A lift rod pushes up an inner mast through this part, which also carries the axle of two chain wheels. Take the axle's centre as datum. The axle is 20 mm thick and must not turn. The wheels are 28.5 mm wide, centred 58.75 mm to each side, with a 4.5 mm spacer on the inner side of each. The mast's top tie, 15 mm thick, has its underside 48 mm above. The rod presses on a hardened seat ring, 36 mm outside and 23.2 inside, whose top is 57 mm below. Its 20 mm spigot reaches 25 mm past the ring, with a 9 mm cross hole 14 mm past it. The rod must float by 1 mm all round, yet stay attached. It pushes with up to 19.6 kN. We build 150 a year.

The neighbours leave a block 80 mm wide and 105 high, so it is sawn from bright C45 flat bar, whose 50 mm thickness needs no machining. All that remains is drilling, reaming and tapping, done in one box jig.

Rod and axle are in line, so the load passes straight through in compression. The seat ring presses on the lower face with 19.6 kN / 595 mm² = 33 MPa. The axle's reamed hole runs the full 80 mm and sees 12 MPa on average, with 15 mm of steel on either side of it.

A 22 mm socket, 28 deep, gives the spigot its 1 mm of float. An M6 screw from the rear reaches loosely into the rod's cross hole and keeps it from dropping out. An M8 set screw above it locks the axle. Two M10 threads in the top, 52 mm apart, hold the tie, and end well above the axle's hole.

The model, in FreeCAD:

```python
"""Crosshead. Its lower face lies on z = 0, so the axle's centre, the brief's datum, is at z = 57. The rear is +y."""

import math
import FreeCAD as App
import Part
from FreeCAD import Vector

SIDES = (-1, 1)
PITCH = {3: 0.5, 4: 0.7, 5: 0.8, 6: 1, 8: 1.25, 10: 1.5, 12: 1.75}
DRILL_POINT = 0.3  # height of a 118 degree point, per mm of diameter


def pair(x, *heights):
    return [(side * x, height) for height in heights for side in SIDES]


AXLE_D = 20
INNER_TOP = 1215
CROSSHEAD_W, CROSSHEAD_DEPTH, CROSSHEAD_LOW, CROSSHEAD_SCREWS, SOCKET_D, SOCKET_DEPTH = 80, 50, 1110, pair(26, 0), 22, 28
ROD_SCREW_Z = 14
SHEAVE_Z = 1167
UP, DOWN = Vector(0, 0, 1), Vector(0, 0, -1)
LEFT, FORWARD = Vector(-1, 0, 0), Vector(0, -1, 0)


def holes(shape, diameter, places, into, depth):
    for place in places:
        shape = shape.cut(Part.makeCylinder(diameter / 2, depth, place, into))
    return shape


def through(shape, diameter, places, into, thickness):
    return holes(shape, diameter, [place - into for place in places], into, thickness + 2)


def blind(shape, diameter, places, into, depth):
    """Drilled holes that end in the drill's point."""
    shape = holes(shape, diameter, places, into, depth)
    for place in places:
        shape = shape.cut(Part.makeCone(diameter / 2, 0, diameter * DRILL_POINT, place + into * depth, into))
    return shape


def core(size):
    """The tap drill for a coarse thread."""
    return math.ceil(round((size - PITCH[size]) * 10, 3)) / 10


def tapped(shape, size, places, into, depth):
    """Blind threads, drilled three pitches deeper."""
    shape = blind(shape, core(size), places, into, depth + 3 * PITCH[size])
    return holes(shape, size, places, into, depth)


CROSSHEAD_H, CROSSHEAD_AXLE, CROSSHEAD_THREAD = INNER_TOP - CROSSHEAD_LOW, SHEAVE_Z - CROSSHEAD_LOW, 18
ROD_SCREW_SEAT, AXLE_SET_SEAT = [Vector(0, CROSSHEAD_DEPTH / 2, z) for z in (ROD_SCREW_Z, CROSSHEAD_AXLE)]

head = Part.makeBox(CROSSHEAD_W, CROSSHEAD_DEPTH, CROSSHEAD_H, Vector(-CROSSHEAD_W / 2, -CROSSHEAD_DEPTH / 2, 0))
head = blind(head, SOCKET_D, [Vector(0, 0, 0)], UP, SOCKET_DEPTH)
head = through(head, AXLE_D, [Vector(CROSSHEAD_W / 2, 0, CROSSHEAD_AXLE)], LEFT, CROSSHEAD_W)
head = holes(head, 6, [ROD_SCREW_SEAT], FORWARD, CROSSHEAD_DEPTH / 2 - 5)
head = holes(head, 8, [AXLE_SET_SEAT], FORWARD, CROSSHEAD_DEPTH / 2 - 5)
head = tapped(head, 10, [Vector(x, y, CROSSHEAD_H) for x, y in CROSSHEAD_SCREWS], DOWN, CROSSHEAD_THREAD)

result = head
Part.show(result)
```
